A tabletop cooker stands on four tapered rubber feet, and each needs a core that joins it to the body. Take the foot's top face, which lies against the body's underside, as z = 0.

- Rubber: 45 mm high, 25 mm across at the top and 20 mm at the bottom, moulded round this part.
- Body: a 7 mm hole in the lowest sheet, then an M6 thread from z = 1.1 to z = 6 mm.
- The foot is screwed in by hand, and this part must not work loose in the rubber.
- Load: up to 150 N down when the cooker rocks onto two feet, and side loads when it is dragged.
- The table must touch only rubber.
- Outdoors, wet, -18 to 50 °C.
- 400,000 a year.

At 400,000 a year, a headed part with rolled threads suits this better than turning. I use C10C cold-heading steel: both ends are extruded, the collar is upset, the thread and knurl are rolled, and the stud is zinc plated for the wet.

The collar is 18 mm across and 2 mm thick, with its top at z = 0. It seats metal to metal on the body, so tightening doesn't squeeze the rubber, and 3.5 mm of rubber still surrounds it. The M6 end stands 7 mm up and passes right through the body's thread.

Below, a 6 mm shank runs to 38 mm under the top face. It stiffens the foot against dragging and leaves 7 mm of rubber under its end. The knurl on the shank stops the stud from turning in the rubber when the foot is screwed in. No shoulder keeps the rubber from being pulled off downwards, though: the shank is straight, and the collar has no rubber above it. So the stud is bonded to the rubber as well. After plating, a rubber-to-metal bonding agent that suits both the zinc and the rubber is put on the collar's underside and the whole 36 mm of shank below it, and it bonds as the rubber cures in the mould. The thread and the collar's top are kept clean of it, so that the foot still screws in by hand and the collar seats flat on the body.

The part in CadQuery (millimetres):

```python
"""Foot stud."""

import cadquery as cq

M6 = 6
STUD_THREAD, STUD_COLLAR_D, STUD_COLLAR_T, STUD_SUNK = 7, 18, 2, 38  # the stud's shank stiffens the foot


def turned(*profile):
    """A solid of revolution about z, from (radius, z) corners."""
    return cq.Workplane("XZ").polyline(profile).close().revolve(360, (0, 0, 0), (0, 1, 0))


STUD_PROFILE = [(M6 / 2, 0), (STUD_COLLAR_D / 2, 0), (STUD_COLLAR_D / 2, -STUD_COLLAR_T), (M6 / 2, -STUD_COLLAR_T), (M6 / 2, -STUD_SUNK), (0, -STUD_SUNK)]

# its shank is knurled; the shank and the collar's underside get a bonding agent before the rubber is moulded on
stud = turned((0, STUD_THREAD), (M6 / 2 - 0.6, STUD_THREAD), (M6 / 2, STUD_THREAD - 0.6), *STUD_PROFILE)

result = stud
```
